- Moving half of the shut-off valve in a spray tank's outlet. It keeps the tank shut while carried and opens when the tank is seated.
- Datum: the valve seat, a flat land from Ø15.2 to Ø16.8. Below it a bore narrows to Ø14.6 over 24.4 mm.
- A flat rubber gasket, 22 x 14 x 2, seals on the land, squeezed to 1.7 mm.
- When the tank is seated, a fixed pin, Ø4.6, stands in the bore with its tip 16.4 mm below the seat. The valve must then be 6 mm open.
- A coil spring, 14 mm outside with 0.9 mm wire, pushes down from 26.6 mm above the seat: 5 N shut, 8 N open.
- The room above the seat is Ø30 and narrows upward by 4° a side.
- 10 L/min passes. Water with crop chemicals; 1,000 a year.

The valve slides wet and without grease, so I mould it in acetal.

A 22 mm head, 3 mm thick, backs the whole gasket and leaves more than 3 mm all round for the flow. A hollow pip, 11.4 mm across at its foot and 3 mm high, centres the spring, whose inside is 12.2 mm.

Four fins in a cross guide the head. They are 14.2 mm across at the top and taper with the draft, so even their corners keep 0.36 mm or more a side in the bore. They also hold the gasket, whose 14 mm hole is pushed over them.

The fins end 22.4 mm below the seat. The pin's tip stands at 16.4 mm and meets the middle of the cross, so it lifts the valve by 6 mm.

At 2.4 mm thick the fins leave about 120 mm² of the bore open. At 10 L/min that is 1.4 m/s.

The model, in build123d:

```python
"""Poppet. A head over four guide fins, with a pip for the spring.

z = 0 is the head's underside, 1.7 above the valve seat when shut, and z points up.
VALVE_FLOOR (the seat) and SPIGOT_END (the bore's lower end) are heights from the tank's floor.
"""

from build123d import *

DRAFT = 1
VALVE_FLOOR = -37.6
SPIGOT_END = -62


def oblong(x0, x1, y0, y1):
    return [(x0, y0), (x1, y0), (x1, y1), (x0, y1)]


def centred(w, d, x=0, y=0):
    return oblong(x - w / 2, x + w / 2, y - d / 2, y + d / 2)


def drafted(outline, z0, z1, draft=DRAFT, r=0, inset=0):
    """A prism over the outline at z0, which narrows toward z1."""
    with BuildPart() as p:
        with BuildSketch() as s:
            Polygon(*outline, align=None)
            if inset:
                offset(amount=-inset, kind=Kind.INTERSECTION)
            if r:
                fillet(s.vertices(), r)
        extrude(amount=abs(z1 - z0), dir=(0, 0, 1), taper=draft)
        if z1 < z0:
            mirror(about=Plane.XY, mode=Mode.REPLACE)
    return Pos(0, 0, z0) * p.part


def turned(*profile):
    """The profile (radius, z) revolved about z."""
    with BuildPart() as p:
        with BuildSketch(Plane.XZ):
            Polygon(*profile, align=None)
        revolve(axis=Axis.Z)
    return p.part


POPPET_HEAD = VALVE_FLOOR + 1.7

with BuildPart() as p:
    add(turned((0, 0), (11, 0), (10.8, 3), (5.7, 3), (5.5, 6), (3.7, 6), (3.5, 3), (0, 3)))
    for fin in (centred(14.2, 2.4), centred(2.4, 14.2)):
        add(drafted(fin, 0, SPIGOT_END + 2 - POPPET_HEAD, 0.5))

result = p.part
```
